Inside a robot's elbow this hub joins the output of a strain wave reducer to the forearm and centres the bearing that carries it. With the reducer's output face as zero and forward positive, it must centre on that output's Ø100 rim, hold a floating ball bearing (Ø52, 7 wide) from 0 to 7, and carry a crossed roller inner ring (Ø100 bore, 20 wide) from 10 to 30. The forearm's spindle presses on that ring's front face and enters the hub with a Ø46 spigot back to 25; eight M8 screws on Ø74 run from spindle to reducer, a Ø32 sleeve passes through the middle, the forearm brings up to 2,300 N m of tilt and 216 N m of twist, all seats must run true within 0.02 mm, and 150 are needed a year.

Everything here hangs on three seats being true to each other, so the hub is one turned piece of C45, with the rim seat and the ring's journal ground afterwards to the measure of their mates, and the ball bearing's seat ground for a sliding fit. Steel also expands with the rings it carries.

A lip 3 mm deep centres on the reducer's rim. A shoulder of Ø114 backs the inner ring at 10. The journal stops at 29.5, half a millimetre short of the ring's front face, so the spindle always presses on the ring and never on the hub, whatever the ring's exact width. With 25 kN in each M8, that ring joint opens only at about 8 × 25 × 0.0535 / 2 = 5.3 kN m, against 2.3.

The ball bearing's seat is 7.1 deep, which gives it 0.1 of float. The Ø9 screw holes leave 6.5 mm to that seat and 8.5 mm to the journal. Blackening is thin enough not to disturb the fits.

CAD program (CadQuery, mm):

```python
"""J4 hub. The reducer's output face, the brief's zero, lies at z = 215 here; forward is +z."""

import cadquery as cq

CLEARANCE = {8: 9}
LEAD_IN = 0.6  # chamfer of bores and spigots
SLIP = 0.02
CLOSE_SLIP = 0.004  # a side, where spigot and seat are finished to each other's measure

J4_OUT = 215
J4_OUT_D = 100
J4_BORE = 46
J4_BEARING_BORE, J4_BEARING_WIDTH, J4_BEARING_Z = 100, 20, 225
J4_FRONT_BEARING_OUTSIDE, J4_FRONT_BEARING_WIDTH = 52, 7
J4_INPUT_FLOAT = 0.1
J4_BEARING_SHOULDER = 114  # the crossed roller ring alone bears the forearm, and is good for 4500 N m of static tilt; both its rings slide onto steel and are clamped
J4_HUB_TOP = J4_BEARING_Z + J4_BEARING_WIDTH - 0.5
HUB_JOURNAL = J4_BEARING_BORE / 2 - CLOSE_SLIP
J4_HUB_BACK = J4_OUT - 3

# shoulder and journal, with the bore and the seat of the front bearing
hub = (
    cq.Workplane("XY", origin=(0, 0, J4_OUT))
    .circle(J4_BEARING_SHOULDER / 2)
    .extrude(J4_BEARING_Z - J4_OUT)
    .faces(">Z")
    .workplane()
    .circle(HUB_JOURNAL)
    .extrude(J4_HUB_TOP - J4_BEARING_Z)
    .faces(">Z")
    .workplane()
    .hole(J4_BORE)
    .faces("<Z")
    .workplane()
    .hole(J4_FRONT_BEARING_OUTSIDE + SLIP, J4_FRONT_BEARING_WIDTH + J4_INPUT_FLOAT)
)
hub = hub.faces(">Z").edges().chamfer(LEAD_IN)
hub = hub.faces("<Z").edges(cq.selectors.RadiusNthSelector(0)).chamfer(LEAD_IN)

# rim around the reducer's output flange
rim = (
    cq.Workplane("XY", origin=(0, 0, J4_HUB_BACK))
    .circle(J4_BEARING_SHOULDER / 2)
    .circle(J4_OUT_D / 2)
    .extrude(J4_OUT - J4_HUB_BACK)
)
hub = hub.union(rim)
hub = hub.faces("<Z").edges(cq.selectors.RadiusNthSelector(0)).chamfer(LEAD_IN)
hub = hub.faces("<Z").edges(cq.selectors.RadiusNthSelector(-1)).chamfer(1)

# screw holes
result = (
    hub.faces(">Z")
    .workplane(origin=(0, 0, J4_HUB_TOP))
    .polarArray(74 / 2, 0, 360, 8)
    .hole(CLEARANCE[8])
)
```
